- Last stop of a robot's swivel axis: it is squashed once, and then replaced.
- It must take 7.1 kJ from a slider that strikes it end-on.
- The force may not go much above 150 kN, which is what the plate and screws behind it are laid out for.
- It lies in a slot 40 mm high in a steel plate 25 mm thick, against the slot's end, and is fixed there for good. Up to 80 mm of length is free.
- A centring spring, 18 mm outside, runs through it along its axis. The spring is 28 mm long when solid, and 5 mm of that lies in a pocket in the slider.
- 400 a year, plus spares.

A plain tube that yields along its length gives a fairly steady force at first, and leaves its middle free for the spring. The bore is 19 mm, 1 mm over the spring.

With a wall of 5.5 mm the outside is 30 mm and the section π × 24.5 × 5.5 = 423 mm². In S355 that yields at about 150 kN, the force allowed.

At a steady 150 kN, 7.1 kJ would need 47 mm of crushing. The tube is 72 mm long, so after 48 mm there are 24 mm left. With the 5 mm pocket that makes 29 mm, just enough for the solid spring.

It is sawn from stock tube with no further machining, welded into its plate and painted with it. On that sum the energy margin is only about 1 %, and real yield strength scatters. Squashed to 24 mm, the tube would also have to swell to about 44 mm, more than the slot's 40 mm.

But the force does not stay at 150 kN. The steel keeps its volume, so the section grows as the tube shortens. Even at plain yield stress 7.1 kJ is taken after about 35 mm, and the force is then 150 × 72 / 37 = 290 kN, nearly twice what is allowed; hardening brings it to about 450 kN. A thinner wall alone does not help: in the 80 mm that are free, no plain tube squashed like this takes more than 4.4 kJ at 150 kN. So this one, which the model still shows, is not to be made. A wider tube with a thinner wall folds up in rings, at a steadier force. At 100 kN on average, to keep the peaks within 150 kN, 7.1 kJ needs 71 mm of folding. Such a tube folds by about 60 % of its length, so it has to be about 120 mm long. In 80 mm it folds by 48 mm, and takes 4.8 kJ. So no tube meets this brief, and the lead engineer has to choose:

- More room, which is what is proposed, as it keeps the robot's speed. The slot has to be 48 mm longer at either end than for this tube of 72 mm, and about 50 mm high there; the plate, the spring and the connector box round them have to be longer to match. This tube, at 30 mm, is already 5 mm wider than the plate is thick, and the new one is wider still, so the slot's end and the slider each need a face as deep as the new tube. Diameter and wall have to be settled by crushing trial tubes at the slider's speed.
- Less speed. The energy goes with the square of the speed, so for the 4.4 kJ of a plain tube the axis may have √(4.4 / 7.1) = 79 % of its top speed, and hardening takes off more. That tube too needs a thinner wall than this one, and trials.

Either way the force curve has to be tested for each batch of tube.

CAD program (CadQuery, mm):

```python
"""Crush tube."""

import cadquery as cq

CRUSH_TUBE = (30, 5.5, 72)  # outside, wall, length; not to be made, as its force rises far over 150 kN

d, wall, length = CRUSH_TUBE

result = cq.Workplane("XY").circle(d / 2).circle(d / 2 - wall).extrude(length)
```
